- Carries a robot arm on a bar counter and takes in its cables. Datum: underside and vertical axis; angles from the front.
- Counter: five M5 threads on a 110 mm circle, the first at 0°.
- First joint: its Ø85 flange lies 121 mm up, on twelve M3 screws on a 79 mm circle and a Ø3 dowel at 15°. Its body, Ø72.97 and lower down Ø72.5, hangs 77 mm below it, centred by a Ø73 bore.
- Cover ring round the flange: Ø88 outside, Ø85 inside, lower edge 116 mm up; the base meets it flush.
- Socket plate, 52 × 36, at 180°: centre 35 mm up, back face 46 mm from the axis, four M3 on 42 × 28. Socket nuts behind it need 48 × 22.
- Closing plate below: Ø93.4 × 2, three M3 on an 85 mm circle, heads 1.7 high.
- Load: 107 N m tipping, and as much about the axis.
- Damp, wiped daily. 1,500 a year.

The base is a hollow column with a wide foot and a side opening, so I cast it in A356 in a gravity die, lying down, on one sand core. Foot, seat and socket pad are milled.

The column is Ø88 to meet the ring. A Ø78 room leaves 2.75 mm round the joint's body and a 5 mm wall. The tipping load gives about 4 MPa in the plain column; the socket window takes out about a fifth of the ring, which that stress allows.

Under the seat the wall thickens inwards on a 45° slope, so the M3 threads have metal without a sudden step. A Ø85 collar rises 5 mm into the cover ring.

The foot is Ø126. Its worst screw carries about 2 × 107 / (5 × 0.055) = 780 N, little for an M5. The heads are sunk in pockets about 5.4 mm deep. The pad's flanks have 4° of draft, so the die half draws off. A recess 4 mm deep takes the closing plate and its screw heads.

The part in CadQuery (millimetres):

```python
"""Base."""

from math import radians, tan

import cadquery as cq

SHOULDER_HEIGHT = 267
SEAM = -110
RING_WIDTH = 41
LARGE_D = 88
RIM = SEAM - RING_WIDTH  # where the white shell of the inner link ends
BASE_WALL, FOOT_D, FOOT_H = 5, 126, 10

PITCH = 0.5
LEAD_IN = 0.4
DOWEL_D, DOWEL_L = 3, 6
BODY_D, FLANGE_D, FLANGE_PCD, FLANGE_N = 73, LARGE_D - 3, LARGE_D - 9, 12
SEAT_Z = SHOULDER_HEIGHT + SEAM - 36
SEAT_DEPTH = 12
SEAT_TAP = 7.5
FOOT_PCD, FOOT_HOLES, FOOT_SINK, FOOT_RISE = 110, 5, (10, 6), 1
FOOT_CLEAR = 5.5
FLOOR_D = 94
FLOOR_RECESS = 4
FLOOR_PCD = 85
PANEL_Z, PANEL_PROUD, PANEL_W, PANEL_H, PANEL_R = 35, 2, 52, 36, 4
PANEL_WINDOW, PANEL_SCREWS = (48, 22), (42, 28)
WINDOW_R, WINDOW_DEPTH = 5.5, 16
PANEL_X = -LARGE_D / 2 - PANEL_PROUD
BASE_TOP = SHOULDER_HEIGHT + RIM


def turned(profile):
    """A half section of (radius, z) points, revolved about z."""
    return cq.Workplane("XZ").polyline(profile).close().revolve(360, (0, 0, 0), (0, 1, 0))


def drilled(places, d, depth, tap=0):
    """A set of like holes. tap: the depth of thread"""
    r = d / 2
    core = r - PITCH / 2 if tap else r
    thread = [(r, -tap), (core, -tap)] if tap else []
    tool = turned([(0, 0), (r, 0), *thread, (core, -depth), (0, -depth - core * tan(radians(31)))]).val()
    return places.eachpoint(lambda place: tool.moved(place), useLocalCoordinates=True)


def tapped(places, d, depth):
    return drilled(places, d, depth + 3 * PITCH, tap=depth)


def rounded(w, h, r):
    return cq.Sketch().rect(w, h).vertices().fillet(r)


def panel_pad(stock):
    pad = (
        cq.Workplane("YZ", origin=(PANEL_X - stock, 0, PANEL_Z))
        .placeSketch(rounded(PANEL_W, PANEL_H, PANEL_R))
        .extrude(14 + stock, taper=-4)
    )
    facing = cq.Workplane("YZ", origin=(PANEL_X, 0, PANEL_Z)).rect(PANEL_W + 4, PANEL_H + 4).extrude(-2)
    return pad.cut(facing)


def base_room():
    room_r, bore_r = LARGE_D / 2 - BASE_WALL, BODY_D / 2
    # the thick ring inside the mouth, which carries the module's screws
    ring_r, ring_z = bore_r - 3, SEAT_Z - SEAT_DEPTH + 3
    return turned([
        (0, 0),
        (FLOOR_D / 2, 0),
        (FLOOR_D / 2, FLOOR_RECESS),
        (room_r, FLOOR_RECESS),
        (room_r, ring_z - room_r + ring_r),
        (bore_r, ring_z - bore_r + ring_r),
        (bore_r, SEAT_Z - LEAD_IN),
        (bore_r + LEAD_IN, SEAT_Z),
        (0, SEAT_Z),
    ])


def base_column():
    neck = (LARGE_D / 2, FOOT_H + FOOT_RISE)
    half = (
        cq.Sketch()
        .polygon([
            (0, 0),
            (FOOT_D / 2, 0),
            (FOOT_D / 2, FOOT_H),
            neck,
            (LARGE_D / 2, BASE_TOP),
            (FLANGE_D / 2, BASE_TOP),
            (FLANGE_D / 2, SEAT_Z),
            (0, SEAT_Z),
            (0, 0),
        ])
        .vertices(cq.selectors.NearestToPointSelector((*neck, 0)))
        .fillet(2)
    )
    return cq.Workplane("XZ").placeSketch(half).revolve(360, (0, 0, 0), (0, 1, 0))


window = (
    cq.Workplane("YZ", origin=(PANEL_X, 0, PANEL_Z))
    .placeSketch(rounded(*PANEL_WINDOW, WINDOW_R))
    .extrude(WINDOW_DEPTH)
)

base = base_column().union(panel_pad(1)).cut(base_room()).cut(window)

# foot screws
base = (
    base.copyWorkplane(cq.Workplane("XY", origin=(0, 0, FOOT_H + FOOT_RISE)))
    .polarArray(FOOT_PCD / 2, 0, 360, FOOT_HOLES)
    .cboreHole(FOOT_CLEAR, *FOOT_SINK)
)

# floor, panel and module screws, and the module's dowel
floor = cq.Workplane(cq.Plane(origin=(0, 0, FLOOR_RECESS), xDir=(1, 0, 0), normal=(0, 0, -1)))
panel = cq.Workplane(cq.Plane(origin=(PANEL_X, 0, PANEL_Z), xDir=(0, -1, 0), normal=(-1, 0, 0)))
seat = cq.Workplane("XY", origin=(0, 0, SEAT_Z))
base = (
    base.cut(tapped(floor.polarArray(FLOOR_PCD / 2, 60, 360, 3), 3, 5))
    .cut(tapped(panel.rarray(*PANEL_SCREWS, 2, 2), 3, 6))
    .cut(tapped(seat.polarArray(FLANGE_PCD / 2, 0, 360, FLANGE_N), 3, SEAT_TAP))
    .cut(drilled(seat.polarArray(FLANGE_PCD / 2, 180 / FLANGE_N, 360, 1), DOWEL_D, DOWEL_L / 2 + 1))
)

result = base
```
